- Needed: 1.6 million a year, sixteen to a vehicle fuse box. Each joins one wire to one fuse blade.
- Datum: x from the blade's mid-plane, y outward from the box's centreline, z up from the panel.
- Blade: 0.66 mm thick in x, 5.21 mm wide, centred on y = 4.635, tip at z = 14.65. It should take 10 N to pull off; it may load the part with 30 N up or down.
- Wire: receptacle for an upright 6.3 x 0.8 mm tab with detent hole, at x = 2, z = 6.3, beyond y = 15. It needs 7.8 mm free; 60 N either way.
- Plastic pocket, entered from below: x ±4 (±2.1 above z 17.7), y 0.9 to 12 (10.7 above z 14.5), roof z 19.7. Side slot 1.05 mm wide at x = 2, up to z = 11.3; below z 7.35 it is 0.25 mm wider, on the side toward x 0.
- Supports at x -0.4: two 1.6 mm ribs, one up to y 1.6 and one from y 7.6, hanging from the roof and ending at z 6.4, the outer reaching z 5.6 beyond y 8.2; from below, centred on x 0, a plastic head at z 5.6, up to y 2.5.
- 24 A, 100 °C.

The tab fixes the thickness, so the whole part is one stamping of 0.8 mm strip from a progressive die. Phosphor bronze keeps its spring at 100 °C, where brass relaxes; the strip comes pre-tinned.

A U-shaped bow, 7 mm long, seats against the ribs and carries two leaves. They close to 0.12 mm, so the blade moves each by 0.27 mm. Over 11.4 mm that gives about 14 N a leaf at roughly 270 MPa, half the yield. Pull-off is 2 x 14 N x friction: 12.6 N at 0.45 but only 7.6 N at 0.27, which needs testing.

The flared mouth, 25° a side, takes in the blade. Tab, arm and one leg of the bow share a plane, so nothing is twisted. A post up to z = 14.5 leans on the side wall and stops the part tipping when a fuse goes in. The free tab is 8.3 mm long, but 7.9 mm at its edges, where the corner radii at the shoulder take 0.4 mm. The receptacle needs 7.8 mm; a 7.9 mm tab would leave it 7.5 mm, which is 0.3 mm short. The hole is 4.5 mm from the tip.

The part in FreeCAD (millimetres):

```python
"""Contact."""

import FreeCAD as App
import Part
from FreeCAD import Vector
from math import copysign, cos, radians, sin, tan

PITCH = 10
DRAFT = 1
FINE_DRAFT = 0.5
FIT = 0.05
BLADE_PITCH = 9.27
POCKET_Y = (0.9, 12)
ROOF_Z = 19.7
STRIP, BEND_R, CORNER_R = 0.8, 1.6, 0.4
TAB_W, TAB_L, TAB_X, TAB_Z, TAB_CORNER = 6.3, 8.3, 2, 6.3, 0.9  # DIN 46244 6.3 x 0.8; the length includes CORNER_R at the shoulder
BEVEL_L, NOSE_T, DETENT_D, DETENT_BACK = 1, 0.5, 1.65, 4.5  # its bevel and detent hole
SHOULDER_Y, FOOT_Z, SHOULDER_Z = 15.2, 2.3, 11
BEAD_L, BEAD_W, BEAD_H = 2.6, 1, 0.25  # it ends at the shoulder, short of the receptacle
BOW_L, BOW_Z, BOW_FLAT = 7, 5.6, 0.8  # the U that carries both leaves
ARM_Z, RELIEF_W, RELIEF_H = 12.9, 1.2, 0.5  # from the bow to the shoulder
POST_Z = 14.5  # a post on the arm leans on the side wall, so that the contact can't tip
LEAF_W, LEAF_Z, JAW_Z, JAW_GAP, FLARE, FLARE_L = 5.4, 14, 17.4, 0.12, 25, 2


def lean(height, angle=DRAFT):
    return height * tan(radians(angle))


JAW_Y = BLADE_PITCH / 2
TIP_Y, POST_Y = SHOULDER_Y + TAB_L, POCKET_Y[1] - lean(POST_Z, FINE_DRAFT) - FIT
BEAD_Y = SHOULDER_Y - BEAD_H - BEAD_L / 2
BOW_W = 2 * (STRIP + BEND_R) + BOW_FLAT
BOW_TOP = BOW_Z + STRIP + BEND_R


def leaf_line(leg_x, side):
    """Middle line of one side of the clip, as x and z: it rises from the bow, leans in to the gap and flares out again."""
    rounding = (BEND_R + STRIP / 2) * (1 / cos(radians(FLARE)) - 1)
    jaw_x = side * (JAW_GAP / 2 + STRIP / 2 - rounding)
    knee_z = JAW_Z - abs(leg_x - jaw_x) / lean(1, FLARE)
    return [(leg_x, BOW_Z + STRIP / 2), (leg_x, knee_z), (jaw_x, JAW_Z), (jaw_x + side * FLARE_L * sin(radians(FLARE)), JAW_Z + FLARE_L * cos(radians(FLARE)))]


def clip_line():
    """From the tip of the leaf on the tab's side, round the bow, to the tip of the other."""
    return leaf_line(TAB_X, 1)[::-1] + leaf_line(TAB_X + STRIP - BOW_W, -1)


def tab_edges():
    """Lower and upper edge of tab, shoulder, post and arm, as y and z, from the tip inward."""
    low, high = TAB_Z - TAB_W / 2, TAB_Z + TAB_W / 2
    root, relief = JAW_Y + BOW_L / 2, BOW_TOP + RELIEF_H
    return ([(TIP_Y, low + TAB_CORNER), (TIP_Y - TAB_CORNER, low), (SHOULDER_Y, low), (SHOULDER_Y, FOOT_Z), (POST_Y, FOOT_Z),
             (root + RELIEF_W, relief), (root, relief), (root, BOW_TOP)],
            [(TIP_Y, high - TAB_CORNER), (TIP_Y - TAB_CORNER, high), (SHOULDER_Y, high), (SHOULDER_Y, SHOULDER_Z), (POST_Y, SHOULDER_Z),
             (POST_Y, POST_Z), (root + RELIEF_W, POST_Z), (root + RELIEF_W, ARM_Z), (root, ARM_Z)])


def rounded_line(points, radius, offset=0):
    """Draw a polyline with rounded corners, shifted to its left by the offset; the radius is that of the unshifted line."""
    normals = [Vector(y0 - y1, x1 - x0, 0).normalize() for (x0, y0), (x1, y1) in zip(points, points[1:])]
    start = Vector(*points[0]) + normals[0] * offset
    end = Vector(*points[-1]) + normals[-1] * offset
    edges = []
    for point, before, after in zip(points[1:-1], normals, normals[1:]):
        turn = copysign(radius, before.cross(after).z)
        middle = (before + after).normalize()
        centre = Vector(*point) + middle * (turn / middle.dot(before))
        a, b, c = [centre - normal * (turn - offset) for normal in (before, middle, after)]
        edges += [Part.LineSegment(start, a).toShape(), Part.Arc(a, b, c).toShape()]
        start = c
    return edges + [Part.LineSegment(start, end).toShape()]


lower, upper = tab_edges()

# The clip: a bow and two leaves, which narrow toward the jaw
there, back = [rounded_line(line, BEND_R + STRIP / 2, STRIP / 2) for line in (clip_line(), clip_line()[::-1])]
tips = [
    Part.makeLine(a[-1].Vertexes[-1].Point, b[0].Vertexes[0].Point)
    for a, b in ((there, back), (back, there))
]
profile = Part.Face(Part.Wire(there + [tips[0]] + back + [tips[1]]))
profile.Placement = App.Placement(Vector(0, JAW_Y - BOW_L / 2, 0), App.Rotation(Vector(1, 0, 0), 90))
clip = profile.extrude(Vector(0, BOW_L, 0))
edge = [(BOW_L / 2, 0), (BOW_L / 2, ARM_Z), (LEAF_W / 2, LEAF_Z), (LEAF_W / 2, ROOF_Z)]
outline = [Vector(-PITCH, JAW_Y + y, z) for y, z in edge + [(-y, z) for y, z in reversed(edge)]]
clip = clip.common(Part.Face(Part.makePolygon(outline + outline[:1])).extrude(Vector(2 * PITCH, 0, 0)))

# Arm, shoulder and tab
root_line = [upper[-1], (JAW_Y, ARM_Z), (JAW_Y, BOW_TOP), lower[-1]]
profile = Part.Face(Part.Wire(
    rounded_line(lower[::-1] + upper, CORNER_R)
    + [Part.makeLine(Vector(*a), Vector(*b)) for a, b in zip(root_line, root_line[1:])]
))
profile.Placement = App.Placement(Vector(TAB_X - STRIP / 2, 0, 0), App.Rotation(Vector(1, 1, 1), 120))
tab = profile.extrude(Vector(STRIP, 0, 0))
tab = tab.cut(Part.makeCylinder(DETENT_D / 2, 2 * STRIP, Vector(TAB_X - STRIP, TIP_Y - DETENT_BACK, TAB_Z), Vector(1, 0, 0)))
contact = clip.fuse(tab).removeSplitter()

# The coined bevel on both faces of the tip
for way in (1, -1):
    corners = [
        Vector(TAB_X + way * STRIP / 2, TIP_Y - BEVEL_L, 0),
        Vector(TAB_X + way * STRIP / 2, TIP_Y, 0),
        Vector(TAB_X + way * NOSE_T / 2, TIP_Y, 0),
    ]
    contact = contact.cut(Part.Face(Part.makePolygon(corners + corners[:1])).extrude(Vector(0, 0, SHOULDER_Z)))

# The bead that stiffens the root of the tab
bead_x, bead_end = TAB_X - STRIP / 2, BEAD_Y - (BEAD_L - BEAD_W) / 2
corners = [
    Vector(bead_x, bead_end, TAB_Z),
    Vector(bead_x, bead_end, TAB_Z + BEAD_W / 2 + BEAD_H),
    Vector(bead_x - BEAD_H, bead_end, TAB_Z + BEAD_W / 2),
    Vector(bead_x - BEAD_H, bead_end, TAB_Z),
]
section = Part.Face(Part.makePolygon(corners + corners[:1]))
half = section.revolve(corners[0], Vector(1, 0, 0), 180).fuse(section.extrude(Vector(0, BEAD_L - BEAD_W, 0)))
bead = half.fuse(half.rotated(Vector(bead_x, BEAD_Y, TAB_Z), Vector(1, 0, 0), 180)).removeSplitter()
contact = contact.fuse(bead).cut(bead.translated(Vector(STRIP, 0, 0))).removeSplitter()

result = contact
Part.show(result)
```
